A vertical screw sets the height of a small press head. When the head's clamps are loose, the head hangs from the screw. This piece keeps the screw from dropping through its support plate.

- The screw's plain shank is 15.98 mm in diameter and passes through a flat steel plate. The piece sits on the plate's top face and turns with the screw.
- Hanging load: about 600 N.
- Above the plate there are 15 mm free, up to a handwheel's hub.
- A separate screw head rises beside it; its near side is 27 mm from the axis.
- It must come off for service without damage to the plate.
- Hand-turned, occasional use. 12 a year.

A plain collar does this job: 42 mm outside, 10 mm high, bored 16.03 mm so that it slides over the shank with 0.05 mm play. Its radius of 21 mm clears the neighbouring screw head by 6 mm, and 5 mm stay free under the handwheel.

One radial M6 set screw holds it; its grip on the shank under 600 N is to be tested. The ring wall is 13 mm thick, so a 12 mm set screw has thread over its whole length and does not stick out. The 10 mm height leaves 2 mm of metal above and below the thread.

The lower face carries 600 N on about 1,090 mm², or 0.6 MPa, which suits slow turning by hand. C45 gives the thread strength. The ring is turned from bar, then cross-drilled and tapped in a jig.

The part in CadQuery (millimetres):

```python
"""Screw ring."""

import cadquery as cq

LEAD_IN = 0.5

SCREW_RING = 42, 10

d = SCREW_RING[0]
inside = 16.03
length = SCREW_RING[1]
screw = 6

collar = (
    cq.Workplane("XY")
    .circle(d / 2)
    .circle(inside / 2)
    .extrude(length)
    .edges("%CIRCLE")
    .chamfer(LEAD_IN)
)
screw_hole = cq.Workplane("XZ", origin=(0, 0, length / 2)).circle(screw / 2).extrude(d)

result = collar.cut(screw_hole)
```
